A hand-set speed needle needs a housing that screws into the side of a gripper body. Take depths from the body's face.

The body offers a 4.3 mm counterbore 1 mm deep, then an M4 x 0.5 thread to 5.9 mm. An air duct crosses the hole from 6 to 8 mm and must stay open. An O-ring 3.2 x 0.6 seals in the counterbore.

The needle has an M2.5 x 0.35 thread up to 1.2 mm deep as set. Below it, two 2.52 mm lands with a 1.6 x 0.6 O-ring between them lie from 1.9 to 3.8 mm. It moves 1.05 mm inwards to shut and 0.9 mm outwards, where it must stop and not come out. Its lock nut, 4.5 mm across flats, jams on your outer face.

Air is at 0.6 MPa; tightening torque 0.2 N m. Make 1,500 a year.

Fine threads inside and out, at low load, suit free-cutting brass. The part is turned from 5 mm hexagon bar in two chuckings and nickel plated.

The hexagon stands 1.6 mm high, enough for a spanner and a flat face for the lock nut. Below it a 3.3 mm neck, 1 mm long, leaves 0.5 mm in the counterbore for the 0.6 mm O-ring. The M4 thread ends 5.1 mm deep, 0.9 mm short of the air duct.

The inner thread runs from the top to 1 mm deep, and a 2.6 mm bore takes over from there. The needle's lands slide in this bore, and its O-ring seals there over the full adjustment. The needle goes in from the inner end. Its lands are too wide for the thread's core, so it stops after 0.9 mm and cannot be screwed out or blown out by the air.

The part in FreeCAD (millimetres):

```python
"""Needle holder. Origin: the face that bears on the body; the hexagon stands on +z."""

import FreeCAD as App
import Part
from FreeCAD import Vector
from math import cos, radians, sin, tan

M4_FINE, M2_5_FINE = (4, 0.5), (2.5, 0.35)
LEAD_IN = 0.3
VALVE_SINK = 1
FINE_LEAD_IN = 0.15  # for the needle unit's O-rings
HOLDER_AF = 5
HOLDER_HEX = 1.6
CROWN_INSET = 0.2
HOLDER_L, HOLDER_NECK_D = 5.1, 3.3
HOLDER_BORE_D, HOLDER_BORE_L = 2.6, 4.1


def half_section(*corners):
    """The outline of a round piece, from (diameter, z) corners."""
    points = [Vector(d / 2, 0, z) for d, z in corners]
    return Part.Face(Part.makePolygon(points + points[:1]))


def crown(af):
    """The 30 degree chamfer on a hexagon's corners: its inner diameter, its outer diameter and its height."""
    inner, outer = af - CROWN_INSET, af / cos(radians(30)) + CROWN_INSET
    return inner, outer, (outer - inner) / 2 * tan(radians(30))


d, inner, bore_end = M4_FINE[0], M2_5_FINE[0], HOLDER_BORE_L - HOLDER_L
face_d, corner_d, bevel = crown(HOLDER_AF)

corner_r = HOLDER_AF / 2 / cos(radians(30))
points = [Vector(corner_r * cos(radians(a)), corner_r * sin(radians(a)), -HOLDER_L) for a in range(0, 360, 60)]
hexagon = Part.Face(Part.makePolygon(points + points[:1])).extrude(Vector(0, 0, HOLDER_L + HOLDER_HEX))

turned = half_section(
    (HOLDER_BORE_D, FINE_LEAD_IN - HOLDER_L), (HOLDER_BORE_D + 2 * FINE_LEAD_IN, -HOLDER_L), (d - 2 * LEAD_IN, -HOLDER_L), (d, LEAD_IN - HOLDER_L), (d, -VALVE_SINK),
    (HOLDER_NECK_D, -VALVE_SINK), (HOLDER_NECK_D, 0), (corner_d, 0), (corner_d, HOLDER_HEX - bevel), (face_d, HOLDER_HEX),
    (inner, HOLDER_HEX), (inner, bore_end), (HOLDER_BORE_D, bore_end)).revolve(Vector(0, 0, 0), Vector(0, 0, 1), 360)

holder = hexagon.common(turned).removeSplitter()

result = holder
Part.show(result)
```
